Design the output rod of a 150 N miniature actuator; it moves 10.5 mm between its stops, exposed to splash, and must not turn under 23 mN·m. Distances are from its tip, with the rod fully in. An O-ring 6.5 × 0.6, in a seat of 7.45, seals on it at 1.75. A bush of 6.5 bore guides it and ends at 7.75; behind that runs a square way, 8.5 across with R2 corners, up to a stop face at 28.75, in which a central hole is 8.41 wide at its mouth. The tip takes an M4 rod end with 5 mm of thread. A screw 2.2 across reaches forward to 10.45. A roller nut, 6.48 across and 8.2 long, with flat end faces from 5.2 to 6.28 across, sits inside with its middle at 23.15, and a threaded ring M7 × 0.5, 1.4 long, locks it from the rear. A 3 × 0.5 magnet must face the way's left wall at 22.3. Yearly need: 1,000.

The rod has to slide, seal and resist turning in one piece. It is 420 stainless, which resists splash and hardens; it is turned, then ground and polished to 6.47.

The rear 10.5 mm is a collar with four flats 8.42 apart, giving 0.08 of play in the way. Its corners are turned to 9.6, clear of the way's rounded ones, so only the flats guide. Its two end faces are the stops; at the rear only the corners reach past the hole in the stop face, and they bear about 27 MPa at 150 N.

From the rear, a 6.5 seat ends in a shoulder that takes the nut's push, about 15 MPa at 150 N; the locking ring takes the pull. A 3 mm bore runs on over the screw. It stops 1.5 mm short of the M4 hole, so water in the thread cannot reach the screw. The magnet's pocket, 3.05 × 0.55, leaves 0.41 of wall over the nut.

CAD program (OpenSCAD, mm):

```openscad
// Rod.

$fn = 96;
eps = 0.01;

FRONT_L = 3;
MAIN_L = 25;
CASE_Y = FRONT_L + MAIN_L;
LEAD_IN = 0.3;
STROKE = 10;
// free travel past each end of the stroke, and the rod's stand-out at its inner stop
OVERRUN = 0.25;
STAND = 0.75;
TRAVEL = STROKE + 2 * OVERRUN;
ROD_D = 6.5;
ROD_PLAY = 0.03;
ROD_CHAMFER = 0.3;
// EYE_THREAD and EYE_DEPTH are depths, the others diameters
EYE_D = 4;
EYE_DRILL = 3.3;
EYE_THREAD = 5;
EYE_DEPTH = 6.5;
EYE_SINK = 4.4;
ROD_BORE = 3;
ROD_BORE_FROM = 9.2;
// magnet in the collar's left flat, behind the tip
TARGET_D = 3;
TARGET_T = 0.5;
TARGET_PLAY = 0.05;
TARGET_FROM = 22.3;
GUIDE = 8.5;
GUIDE_PLAY = 0.08;
COLLAR_D = 9.6;
BOSS_END = 6.5;
BUSH_FLANGE = 0.5;
COLLAR_FROM = STAND + BOSS_END + BUSH_FLANGE + TRAVEL;
ROD_L = STAND + CASE_Y;
NUT_D = 6.5;
NUT_L = 8.2;
RETAINER_D = 7;
RETAINER_L = 1.4;
RETAINER_THREAD = 2.2;
NUT_MIDDLE = ROD_L - 0.1 - RETAINER_L - NUT_L / 2;  // behind the rod's tip

// What a 140 degree drill or a flat-bottomed tool takes out below z = 0.
module hole(diameter, depth, lead_in = 0, point = true) {
    r = diameter / 2;
    mouth = lead_in > 0 ? [[r + lead_in, 0], [r, -lead_in]] : [];
    rotate_extrude()
        polygon(concat(
            [[0, eps], [r + lead_in, eps]],
            mouth,
            [[r, -depth], [0, -depth - (point ? r * tan(20) : 0)]]
        ));
}

module cut_from_rear(length) {
    translate([0, 0, -length]) rotate([180, 0, 0]) children();
}

r = (ROD_D - ROD_PLAY) / 2;
collar_r = COLLAR_D / 2;

difference() {
    intersection() {
        rotate_extrude()
            polygon([
                [0, 0], [r - ROD_CHAMFER, 0], [r, -ROD_CHAMFER], [r, -COLLAR_FROM],
                [collar_r - LEAD_IN, -COLLAR_FROM], [collar_r, -COLLAR_FROM - LEAD_IN],
                [collar_r, LEAD_IN - ROD_L], [collar_r - LEAD_IN, -ROD_L], [0, -ROD_L]
            ]);
        // four flats keep the rod from turning
        translate([0, 0, -ROD_L / 2])
            cube([GUIDE - GUIDE_PLAY, GUIDE - GUIDE_PLAY, ROD_L + 2 * eps], center = true);
    }

    hole(EYE_DRILL, EYE_DEPTH);
    hole(EYE_D, EYE_THREAD, (EYE_SINK - EYE_D) / 2, point = false);

    cut_from_rear(ROD_L) {
        hole(ROD_BORE, ROD_L - ROD_BORE_FROM);
        hole(NUT_D, ROD_L - NUT_MIDDLE + NUT_L / 2, point = false);
        hole(RETAINER_D, RETAINER_THREAD, point = false);
    }

    // left flat
    translate([(GUIDE_PLAY - GUIDE) / 2, 0, -TARGET_FROM])
        rotate([0, -90, 0])
            hole(TARGET_D + TARGET_PLAY, TARGET_T + TARGET_PLAY, point = false);
}
```
